A filter fan cools the electrical bay of a laser cutter. It sits inside a side door, but must stay on the frame when the door opens. Design its mount.

Datum: the fan's axis, which is horizontal. The fan's case is 80 deep, 120 square at its back and 132 at its front, with a 114 bore, M4 threads on a 105 square and a mass of 0.4 kg. Below it runs a horizontal 40 mm square frame tube, whose top is 225 under the axis. The tube's outer face is the plane on which your part is welded, and the fan stands on the door's side of it. When the door shuts, it presses a soft foam collar on the fan with roughly 10 N. The collar is 5 thick, and the gap between fan and shut door is 3.5. Warm, filtered air. One per machine, 200 a year.

The tube's outer face and the fan's back are parallel, so a flat plate joins them without a bend. It is 3 mm DC01, laser cut, 140 mm wide and 325 mm high, and is powder coated with the frame.

The plate overlaps the tube by 30 mm and leaves 10 mm of the tube's face free below for a fillet weld. The air hole is 116 mm, slightly larger than the fan's bore, so its edge does not stand in the flow. Four 4.5 mm holes take the M4 screws from behind.

It is a tall, thin cantilever. The door's 10 N bends it 10 x 225³ / (3 x 205 000 x 315) = 0.6 mm at the axis. That takes 0.6 of the foam's 1.5 mm of squeeze and leaves 0.9, so the seal has to be soft. A firmer one would need a stiffened plate.

CAD program (CadQuery, mm):

```python
"""Fan plate, drawn lying down: the fan's axis is z, from the tube's outer face toward the door, and y points up."""

import cadquery as cq

CLEARANCE = {2.5: 2.9, 3: 3.4, 4: 4.5, 5: 5.5, 6: 6.6, 8: 9, 10: 11, 16: 18}


def pair(half, centre=0):
    return (centre - half, centre + half)


BASE_X = 960
BRACKET_BOLT = 45
TUBE = 40
SILL_Z = 215
FAN_AT = (-BASE_X - BRACKET_BOLT - TUBE / 2, 385, 480)
FAN_PLATE_T = 3
FAN_HOLES = [(x, y) for x in pair(52.5) for y in pair(52.5)]

bottom = SILL_Z + 10 - FAN_AT[2]

plate = (
    cq.Workplane("XY")
    .box(140, 70 - bottom, FAN_PLATE_T, centered=(True, False, False))
    .translate((0, bottom, 0))
    .edges("|Z")
    .fillet(6)
    .faces(">Z")
    .workplane(origin=(0, 0, 0))
    .hole(116)
    .pushPoints(FAN_HOLES)
    .hole(CLEARANCE[4])
)

result = plate
```
